A two-legged teaching robot has to look like a green frog, and its ultrasonic sensor serves as the eyes. This part is the face that holds the sensor. Heights are from the deck it stands on, x from its middle.
- The deck is 3 mm thick and has two slots, 10.85 x 3.25 mm, at x = ±14.3. A flat-head M3 screw comes up at x = 0 and stands 7.25 mm above the deck.
- The sensor sits behind the face. Its two cans, 16 mm across, look forward at x = ±13, height 38.
- Its M1.6 screws are at x = ±21.5, heights 29 and 47.
- Its board is held 1.3 mm off the face. A crystal, 10.2 x 3.6 mm, stands 4 mm off the board at x = 0, height 30.6.
- The sensor weighs about 9 g. Pupils fit it with hand tools.
- Volume: 2,000 a year.

The sensor fixes the eyes, and the frog is drawn round them. Two 14.7 mm radius brows and two 21 mm cheeks make an outline 69 mm wide and 53 mm high, with a curved mouth cut through. Clear green acrylic, 3 mm thick and laser-cut, gives colour and shape in one operation.

The eye holes are 17 mm, so the cans pass with 0.5 mm all round. The crystal reaches 2.7 mm into the sheet and needs an opening: a slot of 11.5 x 4.4 mm. A longer one would eat into the 1.3 mm webs that remain beside the eye holes.

The four 1.8 mm sensor holes are drilled. The upper two keep only 1.4 mm to the brow's edge, so their screws are tightened by finger force.

Two tabs locate the face in the deck. Between them, a cross slot holds an M3 nut, and its channel is 8 mm deep to clear the screw's end. The mouth stays 2 mm above it.

CAD program (FreeCAD, mm):

```python
"""Face plate, drawn lying on its back: y is the height over the deck, and z points forward."""

import math
import FreeCAD as App
import Part
from FreeCAD import Vector

SHEET = 3  # cast sheet; each lot is measured, and the slots follow it
LEAD_IN = 0.3
M3_HOLE = 3.2
M16_HOLE = 1.8
NUT_NECK = 2.2
NUT_SLOT_DEPTH = 8
NUT_POCKET, NUT_RELIEF_R = (5.7, 2.6), 0.4
CHEEK_X, CHEEK_Z, CHEEK_R = 13.6, 19.7, 21
EYE_X, EYE_Z, EYE_HOLE, BROW_R = 13, 38, 17, 14.7
NOSE_Z, NOSE = 30.6, (11.5, 4.4)  # the slot's ends keep a web to the eye holes that the laser leaves standing
MOUTH_X, MOUTH_CORNER_Z, MOUTH_CORNER_H, UPPER_LIP_Z, LOWER_LIP_Z, LIP_R = 18.6, 18.3, 1.3, 13.9, 9.2, 8
FACE_TAB_X, FACE_TAB_W = 14.3, 10.6
SENSOR_HOLES = (43, 18)


def pair(x, y):
    return [(-x, y), (x, y)]


SENSOR_SCREWS = [(x * SENSOR_HOLES[0] / 2, y * SENSOR_HOLES[1] / 2) for y in (-1, 1) for x in (-1, 1)]


def polyline(points):
    return Part.makePolygon([Vector(x, y, 0) for x, y in points]).Edges


def arc(start, middle, end):
    return Part.Arc(start, middle, end).toShape()


def plate(edges):
    """One sheet's thickness of the profile that the edges enclose."""
    wire = Part.Wire(Part.sortEdges(edges)[0])
    return Part.Face(wire).extrude(Vector(0, 0, SHEET))


def nut_slot(neck):
    """The cross slot for an M3 screw and its nut, rising from a plate's edge."""
    x, pocket_x = M3_HOLE / 2, NUT_POCKET[0] / 2
    pocket_top = neck + NUT_POCKET[1]
    relief_top = neck + 2 * NUT_RELIEF_R
    edges = polyline([(-x, 0), (x, 0)]) + polyline([(-x, NUT_SLOT_DEPTH), (x, NUT_SLOT_DEPTH)])
    for s in (-1, 1):
        edges += polyline([(s * x, 0), (s * x, neck), (s * pocket_x, neck)])
        # rounds the two loaded corners
        edges.append(arc(Vector(s * pocket_x, neck, 0),
                         Vector(s * (pocket_x + NUT_RELIEF_R), neck + NUT_RELIEF_R, 0),
                         Vector(s * pocket_x, relief_top, 0)))
        edges += polyline([(s * pocket_x, relief_top), (s * pocket_x, pocket_top),
                           (s * x, pocket_top), (s * x, NUT_SLOT_DEPTH)])
    return plate(edges)


def tenon(width):
    """A tab through one sheet, rising from a plate's edge, with a lead-in at its corners."""
    x = width / 2
    return plate(polyline([(-x, 0), (x, 0), (x, SHEET - LEAD_IN), (x - LEAD_IN, SHEET),
                           (-x + LEAD_IN, SHEET), (-x, SHEET - LEAD_IN), (-x, 0)]))


def towards(centre, target, radius):
    """The point of a circle that faces the target."""
    return centre + (target - centre).normalize() * radius


def head():
    """The outline of cheeks and brows, with its hollow corners rounded."""
    r = 1
    cheek = Vector(CHEEK_X, CHEEK_Z, 0)
    brow = Vector(EYE_X, EYE_Z, 0)

    # centres of the roundings at the temple and between the brows
    d = (brow - cheek).Length
    u = (brow - cheek) * (1 / d)
    along = ((CHEEK_R + r) ** 2 - (BROW_R + r) ** 2 + d ** 2) / (2 * d)
    across = math.sqrt((CHEEK_R + r) ** 2 - along ** 2)
    temple = cheek + u * along + Vector(u.y, -u.x, 0) * across
    crown = Vector(0, EYE_Z + math.sqrt((BROW_R + r) ** 2 - EYE_X ** 2), 0)

    foot_x = CHEEK_X + math.sqrt(CHEEK_R ** 2 - CHEEK_Z ** 2)
    cheek_end = towards(cheek, temple, CHEEK_R)
    brow_start = towards(brow, temple, BROW_R)
    brow_end = towards(brow, crown, BROW_R)
    arcs = [
        (Vector(foot_x, 0, 0), cheek + Vector(CHEEK_R, 0, 0), cheek_end),
        (cheek_end, towards(temple, (cheek_end + brow_start) * 0.5, r), brow_start),
        (brow_start, brow + Vector(0, BROW_R, 0), brow_end),
    ]
    arcs += [tuple(Vector(-p.x, p.y, 0) for p in points) for points in arcs]
    arcs.append((brow_end, crown - Vector(0, r, 0), Vector(-brow_end.x, brow_end.y, 0)))
    return plate([arc(*points) for points in arcs] + polyline(pair(foot_x, 0)))


def nose_slot():
    r = NOSE[1] / 2
    x = NOSE[0] / 2 - r
    edges = polyline(pair(x, NOSE_Z - r)) + polyline(pair(x, NOSE_Z + r))
    for s in (-1, 1):
        edges.append(arc(Vector(s * x, NOSE_Z - r, 0), Vector(s * (x + r), NOSE_Z, 0), Vector(s * x, NOSE_Z + r, 0)))
    return plate(edges)


tabs = [tenon(FACE_TAB_W).rotated(Vector(0, 0, 0), Vector(0, 0, 1), 180).translated(Vector(x, y, 0))
        for x, y in pair(FACE_TAB_X, 0)]
face = head().multiFuse(tabs).removeSplitter()
face = face.cut(nut_slot(NUT_NECK))
for x, y in pair(EYE_X, EYE_Z):
    face = face.cut(Part.makeCylinder(EYE_HOLE / 2, SHEET, Vector(x, y, 0)))
face = face.cut(nose_slot())

top = MOUTH_CORNER_Z + MOUTH_CORNER_H
mouth = plate(polyline([(0, LOWER_LIP_Z), (MOUTH_X, MOUTH_CORNER_Z), (MOUTH_X, top), (0, UPPER_LIP_Z),
                        (-MOUTH_X, top), (-MOUTH_X, MOUTH_CORNER_Z), (0, LOWER_LIP_Z)]))
lips = [e for e in mouth.Edges if abs(e.CenterOfMass.x) < 1 and e.BoundBox.ZLength > SHEET / 2]
face = face.cut(mouth.makeFillet(LIP_R, lips))

for x, y in SENSOR_SCREWS:
    face = face.cut(Part.makeCylinder(M16_HOLE / 2, SHEET, Vector(x, EYE_Z + y, 0)))

result = face.removeSplitter()
Part.show(result)
```
